The user shuts a file's arches by pressing this part down with a thumb. Distances are from its pivot, with the part shut: along toward the thumb, and up from the back cover. It turns on a 4 mm shoulder that leaves 1.7 mm between a steel upright and the rivet's head. It carries a roller's pin, with a 3 mm tail, 12 mm from the pivot and 10 degrees past straight down, away from the thumb. It comes to rest on a rib 23.5 mm below, 36 to 44 mm along. A finger reaches in through a 25 mm hole centred 62 mm along and 11 mm up, and must find its way free. Paper begins 9.9 mm to one side of the part's middle plane. The thumb needs about 10 N near 98 mm along; raised 62 degrees, the part may be pulled against its stop with 20 N. 2,000,000 yearly.

Wire of 4 mm in C10C steel can be bent to a free path and coined flat where it needs holes or a thumb pad, so one piece does everything. It is nickel plated.

The head is flattened to 1.6 mm, which leaves 0.1 mm of end play on the pivot, and is 7.8 mm wide round its holes. The flat, its blend back to round wire and the 6 mm bend together need the loop above the pivot to be 27.5 mm high.

A straight run from that loop to the paddle would cross the finger's space. The wire therefore falls at 55 degrees to the rib, runs level below the finger, and rises again from 71 mm along to a flat paddle that ends at 104 mm. The paddle stays about 6 mm clear of the paper.

A 20 N pull gives about 20 x 95 / 6.3 mm3 = 300 MPa in straight wire at the loop. On the inside of the 6 mm bend it is a third more, about 400 MPa. That is the place to test.

The model, in CadQuery:

```python
"""Lever, drawn shut. x runs from the pivot toward the thumb, and z up from the back cover.

The pivot is at z = 26.5, and the lever's middle plane at y = 28.15.
"""

from math import cos, radians, sin, sqrt, tan
import cadquery as cq

WIRE = 4
CRANK_X = 14
CRANK_Z = 5
HUMP_R = 12
HUMP_SLOPE = 20
CRANK_GAP = 0.7
PLATE = 1
RIB_H = 2
UPRIGHT_Y = 29
THROW = 12
OVER_CENTRE = 10
FLAT_T, FLAT_W, FLAT_BLEND = 0.4 * WIRE, 1.96 * WIRE, 1.2 * WIRE  # the wire where it is coined
HEAD_END, HEAD_L, LEVER_R, LOOP_H, LEVER_DIP = 4, 23.5, 6, 27.5, 55  # above the pivot the lever loops over and falls to the base
KICK_X, KICK_ANGLE = 71, 50  # the shank rises behind the finger hole
PADDLE_Z, PADDLE_END, PADDLE_L = 20, 104, 12
ROLLER_D = 7
PIN_D = 4
PIN_TAIL = 3
PLAY, HOLE_PLAY = 0.1, 0.1  # end play of what turns, and room in a staked hole
RIB_TOP = PLATE + RIB_H
LEVER_Y = UPRIGHT_Y - (PLAY + FLAT_T) / 2
CRANK_Y = LEVER_Y - (FLAT_T + WIRE) / 2 - CRANK_GAP
HUMP = cq.Vector(0, CRANK_Y, CRANK_Z + CRANK_X * tan(radians(HUMP_SLOPE)))
HUMP_CENTRE_Z = HUMP.z - HUMP_R / cos(radians(HUMP_SLOPE))
ROLLER_X = -THROW * sin(radians(OVER_CENTRE))
ROLLER_Z = HUMP_CENTRE_Z + sqrt((HUMP_R + (WIRE + ROLLER_D) / 2)**2 - ROLLER_X**2)
PIVOT_Z = ROLLER_Z + THROW * cos(radians(OVER_CENTRE))
HEAD_WAY = cq.Vector(ROLLER_X, 0, ROLLER_Z - PIVOT_Z) * (1 / THROW)
PIVOT = cq.Vector(0, LEVER_Y, PIVOT_Z)
LOOP, KICK = PIVOT - HEAD_WAY * LOOP_H, cq.Vector(KICK_X, LEVER_Y, RIB_TOP + WIRE / 2)
LEVER_PATH = [PIVOT + HEAD_WAY * (THROW + HEAD_END), LOOP, LOOP + cq.Vector(1 / tan(radians(LEVER_DIP)), 0, -1) * (LOOP.z - KICK.z),
              KICK, KICK + cq.Vector(1 / tan(radians(KICK_ANGLE)), 0, 1) * (PADDLE_Z - KICK.z), cq.Vector(PADDLE_END, LEVER_Y, PADDLE_Z)]


def wire(points, radius, diameter):
    path = cq.Wire.makePolygon(points).fillet(radius)
    start = cq.Plane(origin=points[0], normal=points[1] - points[0])
    return cq.Workplane(start).circle(diameter / 2).sweep(path)


head = cq.Plane(origin=LEVER_PATH[0], xDir=cq.Vector(HEAD_WAY.z, 0, -HEAD_WAY.x), normal=HEAD_WAY * -1)
paddle = cq.Plane(origin=LEVER_PATH[-1], xDir=(0, 1, 0), normal=(-1, 0, 0))
flat = cq.Sketch().rect(FLAT_W, FLAT_T).vertices().fillet(FLAT_T / 4).reset()
round_end = cq.Sketch().circle(WIRE / 2).moved(cq.Location((0, 0, FLAT_BLEND)))

piece = cq.Workplane()
for end, length in ((head, HEAD_L), (paddle, PADDLE_L)):  # coined ends
    coined = cq.Workplane(end).placeSketch(flat).extrude(length)
    blend = cq.Workplane(end).workplane(offset=length).placeSketch(flat, round_end).loft()
    piece = piece.union(coined).union(blend)

shank_start = head.toWorldCoords((0, 0, HEAD_L + FLAT_BLEND))
shank_end = paddle.toWorldCoords((0, 0, PADDLE_L + FLAT_BLEND))
piece = piece.union(wire([shank_start, *LEVER_PATH[1:-1], shank_end], LEVER_R, WIRE))

for place, diameter in ((PIVOT, PIN_D), (PIVOT + HEAD_WAY * THROW, PIN_TAIL)):
    hole = cq.Workplane("XZ", origin=place.toTuple()).circle((diameter + HOLE_PLAY) / 2).extrude(FLAT_T, both=True)
    piece = piece.cut(hole)

result = piece
```
